Design the rear half of the lid for a robot's pedestal, 400 a year. All sizes are from the robot's vertical axis. The pedestal's frame reaches 418 mm to the rear, 573 mm to the right and 213 mm to the left, seen from behind. The front half of the lid begins at the axis. The robot's round base, 343 mm across, passes up through the joint between the halves. The left and right sides of the frame each have M6 threads 115 and 305 mm behind the axis, 17 mm below the lid's top. The panels round the frame begin 33.5 mm below the lid's top, in line with its lips. A bar under the lid, 300 mm to the right, supports it. The lid must come off while the robot stands, keep most dust and dripping water out of the frame, and carry no more than a leaning hand.

Because the robot is already standing, the lid cannot be one piece with a round hole. This half has a half-round notch of 350 mm diameter in its straight edge, which leaves about 3.5 mm round the base. The edge stops 0.75 mm short of the axis, so the two halves do not touch.

I use 2 mm DC01 sheet, laser cut, folded and powder coated. It needs no tool of its own. The three outer edges fold down by 32 mm. These lips stiffen the sheet, shed water outside the frame and take the screws from the side, so the top has no holes. Over the lips the lid is 793 mm wide, which leaves 789 mm between them. Each side lip has two 7 mm holes for the M6 screws, 17 mm below the top, and the 1 mm of play takes up tolerance along the lip and in height, but not across the lid.

The frame is 786 mm wide, and a lid with only that much between its lips may not go on: it has no room for the paint or for the 2 mm by which a welded frame of this size may be off. So each of the three lips stands 1.5 mm clear of the frame, and as far outside the panels below. The brief has lips and panels in line; I accept this small step, because without it the lid may not go on. Of the 3 mm across the lid, a frame 2 mm too wide and about 0.3 mm of paint leave 0.7 mm for the folding. I ask the designer of the front half for the same 1.5 mm at its lips, so that the two halves line up.

The screws go in with thread locker, and only until their heads touch the side lips: to draw the lips in against the frame would bow the top. They must be M6 x 12, which leaves 8.5 mm for the thread behind the sheet and the gap.

CAD program (CadQuery, mm):

```python
"""Rear lid."""

import math
import cadquery as cq


def polar(r, angle, x=0, y=0):
    return x + r * math.cos(math.radians(angle)), y + r * math.sin(math.radians(angle))


CABINET_W, CABINET_X, CABINET_Y = 790, -25, -180
CABINET_TOP = 1200
LID_LIP = 32
SHEET = 2
SHEET_R = 2
SEAM = 1.5
LID_HOLE = 350
FRAME_W = CABINET_W - 2 * SHEET  # width of the pedestal's frame
PANEL_HOLE = 7
LID_PLAY = 1.5  # between the frame and each lip, for paint and tolerance
LID_HALF = FRAME_W / 2 + LID_PLAY - SHEET_R
LID_SCREWS = tuple((x, 1183) for x in (-280, -90, 90, 280))


def lip(length, height, thick=SHEET, r=SHEET_R):
    """A square bend and its leg, at an edge that runs along y."""
    return (
        cq.Workplane("XZ")
        .moveTo(0, 0)
        .threePointArc(polar(r + thick, -45, 0, r + thick), (r + thick, r + thick))
        .lineTo(r + thick, height)
        .lineTo(r, height)
        .lineTo(r, r + thick)
        .threePointArc(polar(r, -45, 0, r + thick), (0, thick))
        .close()
        .extrude(length / 2, both=True)
    )


def lid_holes():
    return [(-(CABINET_X + x), CABINET_TOP - z) for x, z in LID_SCREWS if x < 0]


def make_rear_lid():
    """The half of the lid behind the robot's vertical axis, upside down: its top is z = 0, and x leads away from the axis, here to the rear."""
    start, end, middle = SEAM / 2, LID_HALF - CABINET_X, CABINET_Y
    lid = (
        cq.Workplane("XY")
        .box(end - start, 2 * LID_HALF, SHEET, centered=False)
        .translate((start, middle - LID_HALF, 0))
        .cut(cq.Workplane("XY").circle(LID_HOLE / 2).extrude(SHEET))
    )
    lid = lid.union(lip(2 * LID_HALF, LID_LIP).translate((end, middle, 0)))
    for side in (1, -1):
        lid = lid.union(
            lip(end - start, LID_LIP)
            .rotate((0, 0, 0), (0, 0, 1), 90 * side)
            .translate(((start + end) / 2, middle + side * LID_HALF, 0))
        )
    screws = (
        cq.Workplane("XZ")
        .pushPoints(lid_holes())
        .circle(PANEL_HOLE / 2)
        .extrude(CABINET_W, both=True)
    )
    return lid.cut(screws)


result = make_rear_lid()
```
